- Seals the lid of the bag chamber in a self-emptying vacuum dock.
- Datum: the dock's middle, front −y, mm.
- Chamber rim: a flat edge about 2.8 wide at z 317. Its outside runs from x −75 to 128 and y −83 to 78, with corners of 5 on the left, 27 at the front right and 12 at the rear right.
- The lid's flat underside is at z 320 when shut. Only at the back do three of its hinge lugs, 5.6 wide at x −30, 30 and 78, slope down across the rim, to 0.9 below that at the rim's outside. A spigot on it goes down inside the rim, 3.1 in from the chamber's outline.
- A blower draws the chamber down by some 20 kPa, which also pulls the lid shut.
- Before the blower starts, only one pair of small magnets holds the lid.
- Opened every few weeks; dust.
- 100,000 a year.

The magnets are weak, so the seal must be soft: closed-cell foam, squeezed only by a quarter. With 3 mm between rim and lid, that makes it 4 mm thick. Under the three hinge lugs only 2.1 mm is left at the rim's outside, so there the foam is squeezed by up to nearly half, over some 17 mm in all. Once the blower runs, the suction presses the lid down far harder than the magnets could. Whether they close it fully on some 700 mm of foam beforehand has to be tried.

The gasket is bonded to the lid and not to the rim. There it is out of the way when the bag is lifted out, and it does not collect dust.

The frame is 4.2 mm wide against a rim of 2.8 mm. It reaches about 1.1 mm past the rim outside, so the lid may sit a little off. Inside it stops 0.2 mm short of the spigot.

It is flat and of one thickness, so it is cut from sheet on a steel-rule die, in one closed piece without a joint that could leak.

The part in FreeCAD (millimetres):

```python
"""Lid gasket, before it is squeezed. x and y are the dock's; the top, at z 4 here, lies on the lid's underside at the dock's z 320."""

import math

import FreeCAD as App
import Part
from FreeCAD import Vector

DOCK_W = 270
DOCK_D = 180
DOCK_CORNER = 34
DOCK_BOW = 300
CHAMBER_T = 2.6
CHAMBER_LEFT = -75
CHAMBER_BACK = 78


def chamber_plan(inset=0):
    """The chamber's outline, counterclockwise from its front left corner."""
    reach = DOCK_BOW - DOCK_W / 2

    # centres of the dock's right corners, which touch the bowed side
    corner_y = DOCK_D / 2 - DOCK_CORNER
    corner_dx = math.sqrt((DOCK_BOW - DOCK_CORNER) ** 2 - corner_y ** 2)
    corner_x = corner_dx - reach
    bow = math.atan2(corner_y, corner_dx)

    # centre of the corner between the back and the dock's rounded corner
    back_y = CHAMBER_BACK - 12
    back_dy = back_y - corner_y
    back_dx = math.sqrt((DOCK_CORNER - 7 - 12) ** 2 - back_dy ** 2)
    back_x = corner_x + back_dx
    turn = math.atan2(back_dy, back_dx)

    left_x = CHAMBER_LEFT + 5
    front_y = 7 - DOCK_D / 2 + 5

    # centre x, centre y, radius, start angle, end angle
    arcs = [
        (left_x, front_y, 5 - inset, math.pi, 1.5 * math.pi),
        (corner_x, -corner_y, DOCK_CORNER - 7 - inset, -math.pi / 2, -bow),
        (-reach, 0, DOCK_BOW - 7 - inset, -bow, bow),
        (corner_x, corner_y, DOCK_CORNER - 7 - inset, bow, turn),
        (back_x, back_y, 12 - inset, turn, math.pi / 2),
        (left_x, CHAMBER_BACK - 5, 5 - inset, math.pi / 2, math.pi),
    ]
    points = [
        [Vector(x + r * math.cos(a), y + r * math.sin(a), 0) for a in (a0, (a0 + a1) / 2, a1)]
        for x, y, r, a0, a1 in arcs
    ]

    edges = []
    for i, (start, middle, end) in enumerate(points):
        edges.append(Part.Arc(start, middle, end).toShape())
        following = points[(i + 1) % len(points)][0]
        if end.distanceToPoint(following) > 1e-6:
            edges.append(Part.makeLine(end, following))
    return Part.Face(Part.Wire(edges))


outer = chamber_plan(-1.3).extrude(Vector(0, 0, 4))
inner = chamber_plan(CHAMBER_T + 0.3).extrude(Vector(0, 0, 4))
gasket = outer.cut(inner)

result = gasket
Part.show(result)
```
